One axle joins both wheels of a toy, carries its hanging body and is driven by a gear. Positions are in mm along it from its middle.

- The body bears on it through plates with 2.2 mm holes, centred on -34.25, 10.75 and 26.75.
- Wheel hubs have bores of 2.02 mm (2.00 to 2.07), from 43 to 50 at each end. The wheels close the bores at 50, and must stop there.
- The drive gear has the same bore, from 35.5 to 43.
- Hubs and gear are pressed on by hand against a table. They must turn with the axle at 0.027 N m. Gear and loose collars come on from the far (negative) end.
- Worst load: 14 N down at -34.25 and 16 N at 26.75, with the wheels standing at ±51.25. It must not stay bent.
- Dry indoor use, handled by children; 20,000 a year.

The holes and bores call for 2 mm wire, and the wheels' stops for a length of 100 mm. The worst moment is at 26.75: 14.4 N x 24.5 mm = 353 N mm, or 450 MPa. Mild steel, with a yield of about 250 MPa, would stay bent, so the wire is 42CrMo4, ordered hardened and tempered, with a yield of about 900 MPa.

Plain wire slides in the bores. Two straight knurls with 16 crests, 2.15 mm across, do the gripping. One, 4 mm long, lies across the joint between near hub and drive gear, so each gets 2 mm; the far hub has 2 mm of its own. Short knurls mean that force is needed only at the end of the push, and where the drive gear crosses the far knurl. At 2.17 mm at most, they still pass through the plates' 2.2 mm holes.

A heading machine cuts the wire, points its ends by 0.3 mm and presses the knurls. Tumbling takes off burrs, and nickel keeps off rust from fingers.

The part in FreeCAD (millimetres):

```python
"""Axle. One straight knurl lies where the near hub meets the drive gear, the other in the far hub."""

import math
import FreeCAD as App
import Part
from FreeCAD import Vector

AXLE_D = 2
AXLE_L = 100
AXLE_CHAMFER = 0.3
KNURL_D = 2.15  # over the crests
KNURL_TEETH = 16
KNURL_BLUNT = 0.01  # by which the crests stop short of a sharp edge
KNURL_L = 2  # in each gear, which is pressed home by hand against the table
END_PLAY = 0.5  # at each collar
COLLAR_L = 7  # it fills the gap from the lug to the gear
FAR_LUG_X = -35.5  # far face
HUB_L = AXLE_L / 2 + FAR_LUG_X - END_PLAY - COLLAR_L  # its boss reaches the far collar


def polar(radius, degrees):
    return radius * math.cos(math.radians(degrees)), radius * math.sin(math.radians(degrees))


KNURLS = [(AXLE_L / 2 - HUB_L - KNURL_L, 2 * KNURL_L), (HUB_L - KNURL_L - AXLE_L / 2, KNURL_L)]  # start and length

radii = (KNURL_D / 2 + KNURL_BLUNT, AXLE_D - KNURL_D / 2 - KNURL_BLUNT)
axle = Part.makeCylinder(AXLE_D / 2, AXLE_L, Vector(0, 0, -AXLE_L / 2))
axle = axle.makeChamfer(AXLE_CHAMFER, [e for e in axle.Edges if isinstance(e.Curve, Part.Circle)])
for start, length in KNURLS:
    blank = Part.makeCylinder(KNURL_D / 2, length, Vector(0, 0, start))
    blank.rotate(Vector(0, 0, 0), Vector(0, 0, 1), 180 / KNURL_TEETH)  # seam in a groove, not on a crest
    points = [Vector(*polar(radii[k % 2], k * 180 / KNURL_TEETH), start) for k in range(2 * KNURL_TEETH)]
    star = Part.Face(Part.makePolygon(points + points[:1])).extrude(Vector(0, 0, length))
    axle = axle.cut(blank).fuse(star.common(blank))

result = axle
Part.show(result)
```
